Needed: 400 a year, four to a vehicle. The front axle of a light street vehicle hangs on two leaf springs. The rear end of each is a flat tail that slides between two sleeved bolts. A pair of these parts, one on each side of the chassis rail, holds the bolts.

Datum: the centre of the upper bolt; x forward, z up.
- Bolts are M12, at z = 0 and z = -30. Sleeves 18 mm across and 40 mm long keep the pair apart.
- The rail is 40 mm wide; its sides run from z = 32 to z = 92.
- A cross member meets the rail's inner side; its front face is at x = -5, over the rail's full height.
- Each part takes 1.7 kN upward in a bump, and 0.28 kN sideways in a bend.
- Road spray and salt.

Flat plate is enough here, since the sleeves and bolts tie each pair into a frame. It is laser cut from 5 mm S235, welded to the rail's side and powder coated.

The cross member decides the outline. At its foot the plate is 48 mm wide, centred on the bolts. Above z = 26 its rear edge steps forward to x = 2, which leaves 7 mm to the cross member for welding. The front edge leans out to x = 75 to win back weld length. The plate laps the rail by 50 mm.

The load is therefore off centre. At the step the plate is 51 mm wide, and 1.7 kN acts 28 mm from its middle: 47 N m on 2,200 mm³ gives 21 MPa, and direct load adds 7. The sideways push on a 44 mm lever gives about 55 MPa at the rail's lower edge, even if each plate bends alone. The holes are 12.5 mm, closer than the usual 13.5 mm for M12, so each pair is welded on with its bolts and sleeves in place to line it up.

CAD program (build123d, mm):

```python
"""Rear hanger."""

import math
from functools import cache
from build123d import *

RAIL = (40, 60, 3)
RAIL_Z = 320
RAIL_TOP = RAIL_Z + RAIL[1] / 2
SPRING_EYE_Z = 258
HANGER_T = 5
HANGER_H = RAIL_TOP - 10 - SPRING_EYE_Z
KEEPER_DROP = 30


def outline(corners, grow=0):
    """A face through (u, v) or (u, v, corner radius), grown all round by `grow`."""
    spots = [Vector(c[0], c[1]) for c in corners]
    hand = math.copysign(1, sum(a.cross(b).Z for a, b in zip(spots, spots[1:] + spots[:1])))
    stops = []
    for k, corner in enumerate(corners):
        into, out = (spots[k] - spots[k - 1]).normalized(), (spots[(k + 1) % len(spots)] - spots[k]).normalized()
        turn = math.atan2(into.cross(out).Z, into.dot(out)) * hand
        outward = (into + out).normalized().cross(Vector(0, 0, hand))
        tip = spots[k] + outward * grow / math.cos(turn / 2)
        r = corner[2] + grow * math.copysign(1, turn) if len(corner) > 2 else 0
        reach = r * abs(math.tan(turn / 2))
        stops.append((tip - into * reach, tip - outward * math.copysign(r, turn) * (1 / math.cos(turn / 2) - 1), tip + out * reach) if r > 0 else (tip,))
    edges = []
    for before, here in zip(stops[-1:] + stops, stops):
        edges += [Edge.make_line(before[-1], here[0])] if (before[-1] - here[0]).length > 1e-6 else []
        edges += [Edge.make_three_point_arc(*here)] if len(here) > 1 else []
    face = Face(Wire(edges))
    return face if face.normal_at().Z > 0 else -face


def bore(d, places, reach=10):
    """Holes in the piece being built, along z of each place and `reach` to either side."""
    add([place * Solid.make_cylinder(d / 2, 2 * reach, Plane.XY.offset(-reach)) for place in places], mode=Mode.SUBTRACT)


def plate(face, t, *holes):
    """A flat piece on z = 0, with holes given as (diameter, places)."""
    with BuildPart() as flat:
        extrude(face, amount=t, dir=(0, 0, 1))
        for d, places in holes:
            bore(d, places, t + 1)
    return flat.part


@cache
def make_rear_hanger():
    """The spring's tail slides between the sleeves on its two bolts.

    Drawn flat from the upper bolt's centre: x forward, y up (the brief's z), thickness along z.
    RAIL_Z, RAIL_TOP and SPRING_EYE_Z are heights above the road.
    """
    low = -KEEPER_DROP - 20
    face = outline([(2, HANGER_H, 4), (2, 26, 6), (-24, 22, 14), (-24, low, 14), (24, low, 14), (75, HANGER_H, 4)])
    return plate(face, HANGER_T, (12.5, [Pos(), Pos(0, -KEEPER_DROP)]))


result = make_rear_hanger()
```
